The shield closes the fan end of a small motor and carries the rear bearing of a rotor of under 2 kg, which runs with only 0.3 mm of gap in its stator. Take the housing's rear face as z = 0, positive into the motor. The housing offers a 103 mm bore and four M5 threads on a 58.5 mm radius, at 45° to the horizontal.

The bearing, 12 × 32 × 10 mm, lies from z = -4 to 6 and must slide; a wave spring 2 mm high pushes it inward with 50 N. Behind it a 22 × 7 mm lip seal keeps out water jets. The fan's back is at z = -17. A plastic fan cover is to be centred and held here: its inner corners are 80 mm from the axis at z = 0, and its two sides, 68.2 mm away at z = -10, each have a hole for an M4 screw. 20,000 a year.

With 0.3 mm of rotor gap, the bearing has to sit true to the housing. So the 102.92 mm spigot, the bearing face and both bores are turned in one chucking. The spigot's play of 0.08 mm can shift the bearing by only 0.04 mm.

The rest can stay as cast. Die-cast A380 gives the hub, a 3 mm wall and all the arms in one shot, at a volume that pays for the die. The bearing bore is 32.02 mm, so the outer ring can slide against its spring, whose floor is at z = -6. The seal is pressed to a lip beyond it, and the nose ends at z = -15, 2 mm short of the fan.

Four ears, 8 mm thick, reach into the corners of the fan cover and centre it; the M5 screws pass through the same ears. Two side lugs run back past z = -10 and take the cover's M4 screws in threads 9 mm deep.

The part in CadQuery (millimetres):

```python
"""End shield. A size that ends in _Y, like y itself, is a station from the tip of the fan cover toward the motor; z = y - HOUSING_Y."""

from math import radians, sqrt, tan
import cadquery as cq

PITCHES = {4: 0.7, 5: 0.8, 6: 1, 8: 1.25}
CLEAR = {4: 4.5, 5: 5.5, 6: 6.6, 8: 9}
COVER_HALF, COVER_SIDE_R, COVER_CORNER_R = 71, 200, 28
COVER_LEN = 59
COVER_WALL = 2.5
COVER_DRAFT = 1
COVER_SCREW_Y, COVER_SCREW_ANGLES = 40, (0, 180)
HOUSING_Y = 50
BARREL_R = 55.5
REAR_BORE = 103
DIE_STOCK = 0.5
SHIELD_SCREW_R = 58.5
REAR_BEARING, REAR_BEARING_Y = (12, 32, 10), 46  # 6201
REAR_LIP = (11, 22, 7)
REAR_LIP_Y = 36.5
LIP_STOP = 1.5
LIP_LEAD = (0.4, 1)
WAVE_GAP = 2
SHIELD_WALL, SHIELD_RIM, SHIELD_EAR_T, SPIGOT_LEN, SPIGOT_PLAY = 3, 5, 8, 4, 0.08


def turned(*points):
    """Revolves an outline of (radius, z) about z."""
    return cq.Workplane("XZ").polyline(points).close().revolve(360, (0, 0, 0), (0, 1, 0))


def tapped(size, depth, radius, z):
    """Blind metric thread inward from (radius, 0, z), drilled two pitches deeper."""
    face = cq.Workplane("YZ", origin=(radius, 0, z))
    thread = face.circle(size / 2).extrude(-depth)
    drill = face.circle((size - PITCHES[size]) / 2).extrude(-depth - 2 * PITCHES[size])
    return thread.union(drill)


def corner_centre(half, side_r, corner_r):
    """How far the centre of a corner lies from the middle of the fan cover's outline, a square with bowed sides and round corners."""
    bow, reach = side_r - half, side_r - corner_r
    return sqrt(reach**2 - bow**2 / 2) - bow / sqrt(2)


def cover_corner(y, inset=0):
    """How far the corner of the fan cover lies from the shaft at station y."""
    return corner_centre(COVER_HALF, COVER_SIDE_R, COVER_CORNER_R) + COVER_CORNER_R - inset - (COVER_LEN - y) * tan(radians(COVER_DRAFT))


def cover_side(y, inset=0):
    """The same for the middle of its side."""
    return COVER_HALF - inset - (COVER_LEN - y) * tan(radians(COVER_DRAFT))


SHIELD_NOSE, SHIELD_FLOOR, SHIELD_TOP = (y - HOUSING_Y for y in (REAR_LIP_Y - LIP_STOP, REAR_BEARING_Y - WAVE_GAP, REAR_BEARING_Y + REAR_BEARING[2] + 1))


def hub_bore(bearing, lip, mouth, shoulder, stop):
    """(radius, z) from the mouth inward: bearing seat, seal seat and the lip that stops the seal; each seat has its lead-in."""
    way, (wide, long) = 1 if stop > mouth else -1, LIP_LEAD
    return [(bearing / 2 + 0.5, mouth), (bearing / 2, mouth + way * 0.5), (bearing / 2, shoulder), (lip / 2 + wide, shoulder), (lip / 2, shoulder + way * long),
            (lip / 2, stop), (lip / 2 - LIP_STOP, stop), (lip / 2 - LIP_STOP, stop + way * (LIP_STOP + 3))]


SHIELD_BORE = hub_bore(REAR_BEARING[1] + 0.02, REAR_LIP[1], SHIELD_TOP, SHIELD_FLOOR, SHIELD_NOSE + LIP_STOP)  # housing seat 6201, sliding


def shield_casting():
    """z = 0 is the face that bears on the housing."""
    s, hub, nose, floor = DIE_STOCK, REAR_BEARING[1] / 2, SHIELD_NOSE, SHIELD_FLOOR
    spigot, lip, top, web = REAR_BORE / 2, REAR_LIP[1] / 2, SHIELD_TOP, SHIELD_WALL - SHIELD_RIM
    points = [(lip - LIP_STOP - s - 0.1, nose), (lip + 3.3, nose), (lip + 3.5, floor - SHIELD_WALL), (hub + 3.3, floor - SHIELD_WALL), (hub + 3.5, -SHIELD_RIM),
              (BARREL_R - 0.2, -SHIELD_RIM), (BARREL_R, s), (spigot + s + 0.2, s), (spigot + s, SPIGOT_LEN), (spigot - 2.7, SPIGOT_LEN), (spigot - 3, web),
              (hub + 3.7, web), (hub + 3.2, top), (hub - s, top), (hub - s - 0.4, floor + s), (lip - s, floor + s),
              (lip - s - 0.3, nose + LIP_STOP + s), (lip - LIP_STOP - s, nose + LIP_STOP + s)]
    section = (
        cq.Sketch()
        .polygon(points + points[:1])
        .vertices(cq.selectors.BoxSelector((hub, web - 0.1, -1), (spigot, web + 0.1, 1)))
        .fillet(1.5)
    )
    shield = cq.Workplane("XZ").placeSketch(section).revolve(360, (0, 0, 0), (0, 1, 0))
    # Four ears centre the fan cover in its corners, two lugs take its screws
    for reach, count, start, width, depth in ((cover_corner(HOUSING_Y + s, COVER_WALL + 0.1), 4, 45, 11, SHIELD_EAR_T),
                                              (cover_side(HOUSING_Y + s, COVER_WALL + 0.05), 2, 0, 9, HOUSING_Y - COVER_SCREW_Y + 4.5)):
        outline = cq.Sketch().rect(reach - spigot - 1, width).vertices().fillet(width / 4)
        ear = (
            cq.Workplane("XY")
            .placeSketch(outline)
            .extrude(-depth - s, taper=COVER_DRAFT)
            .translate(((reach + spigot + 1) / 2, 0, s))
        )
        for i in range(count):
            shield = shield.union(ear.rotate((0, 0, 0), (0, 0, 1), start + i * 360 / count))
    return shield


spigot = (REAR_BORE - SPIGOT_PLAY) / 2
shield = (
    shield_casting()
    .cut(turned((spigot, 0), (90, 0), (90, 10), (spigot, 10)))
    .cut(turned((0, SHIELD_TOP), *SHIELD_BORE, (0, SHIELD_BORE[-1][1])))
    .cut(cq.Workplane("XY").polarArray(SHIELD_SCREW_R, 45, 360, 4).circle(CLEAR[5] / 2).extrude(30, both=True))
)
screw = tapped(4, 9, cover_side(COVER_SCREW_Y, COVER_WALL), COVER_SCREW_Y - HOUSING_Y)
for a in COVER_SCREW_ANGLES:
    shield = shield.cut(screw.rotate((0, 0, 0), (0, 0, 1), a))

result = shield
```
